A 600 g classroom robot car steers by skidding its four wheels, and each needs a tyre that grips vinyl and carpet. The axle must ride 32.5 mm above the floor. The rim's drum is 52 mm in diameter and 26 mm wide, with two ridges 54.8 mm across that lie 9.4 to 10.8 mm each side of its middle. A foam ring, 59.4 mm outside and 18.8 mm wide, fills the space round the drum. A housing passes 34.5 mm from the rear axle. Each tyre carries 1.5 N in normal running and 40 N under a leaning hand, and passes up to 0.08 N m to the floor. It must be replaceable without glue. With four to a car, we need 8,000 a year.

Grip and a glueless fit both call for an elastic tyre, so it is pressed in natural rubber. The mould has four tread segments, because the blocks would lock in a plain ring.

- **Fit:** the beads have a radius of 25.4 mm on a 26 mm drum, a stretch of 2.4%. To pass the ridges they stretch by 8%, which rubber takes easily, and a 0.6 mm lead-in starts them. The 2.2 mm sidewalls then sit outside the ridges, which keep them from creeping inward.
- **Carcass:** the crown is 2 mm thick, and its inside diameter of 59.4 mm rests on the foam ring, which supports it under a hand.
- **Tread:** 23 rows of chevrons with shoulder blocks stand 0.8 mm proud and bring the radius to 32.5 mm. That leaves 2 mm to the housing.

The shoulders are rounded to 10 mm, so the edges dig in less when the wheel skids sideways.

The part in build123d (millimetres):

```python
"""Tyre."""

import math
from build123d import *

AXLE_Z = 32.5
WHEEL_W = 26
RIM_R = 26
TYRE_WALL, TREAD_H, TREAD_ROWS, BEAD_GRIP = 2.2, 0.8, 23, 0.6
TYRE_CROWN, CROWN_HALF, SHOULDER_R = AXLE_Z - TREAD_H, 6.6, 10
SIDES = (-1, 1)


def span(x0, x1, y0, y1):
    with BuildSketch() as sketch:
        with Locations(((x0 + x1) / 2, (y0 + y1) / 2)):
            Rectangle(abs(x1 - x0), abs(y1 - y0))
    return sketch.sketch


def turned(*points):
    """A body of revolution about z from its (radius, z) corners."""
    with BuildPart() as body:
        with BuildSketch(Plane.XZ):
            Polygon(*points, align=None)
        revolve(axis=Axis.Z)
    return body.part


def post(diameter, z0, z1, draft=0.0):
    """A round post of that diameter at z0, which narrows toward z1 by the draft."""
    end = diameter / 2 - abs(z1 - z0) * math.tan(math.radians(draft))
    return turned((0, z0), (diameter / 2, z0), (end, z1), (0, z1))


def tyre_body(rise=0.0, side=WHEEL_W / 2, bore=RIM_R - BEAD_GRIP):
    """The solid under the carcass's crown and shoulders, lifted by rise and closed at the sidewalls."""
    with BuildPart() as body:
        with BuildSketch(Plane.XZ):
            with Locations((TYRE_CROWN + rise, 0)):
                RectangleRounded(40, 2 * (CROWN_HALF + SHOULDER_R + rise), SHOULDER_R + rise, align=(Align.MAX, Align.CENTER))
            add(span(bore, 2 * AXLE_Z, -side, side), mode=Mode.INTERSECT)
        revolve(axis=Axis.Z)
    return body.part


def tread_row():
    """One chevron and its two shoulder blocks."""
    with BuildPart() as row:
        with BuildSketch(Plane.YZ.offset(-RIM_R)):
            for s in SIDES:
                Polygon((-4.1, s * 0.9), (1.4, s * 0.9), (4.1, s * 6.2), (-1.4, s * 6.2), align=None)
                add(span(-1.4, 4.1, s * 8, s * 12.2))
        extrude(amount=-10)
        add(tyre_body(TREAD_H), mode=Mode.INTERSECT)
        add(tyre_body(-0.5), mode=Mode.SUBTRACT)
    return row.part


with BuildPart() as tyre:
    add(tyre_body())
    with PolarLocations(0, TREAD_ROWS):
        add(tread_row())
    add(tyre_body(-TYRE_WALL + 0.2, WHEEL_W / 2 - TYRE_WALL, RIM_R - 1), mode=Mode.SUBTRACT)
    for s in SIDES:  # the beads are stretched onto the rim over a lead-in
        add(post(2 * RIM_R, s * WHEEL_W / 2, s * (WHEEL_W / 2 - 1), 45), mode=Mode.SUBTRACT)

result = tyre.part
```
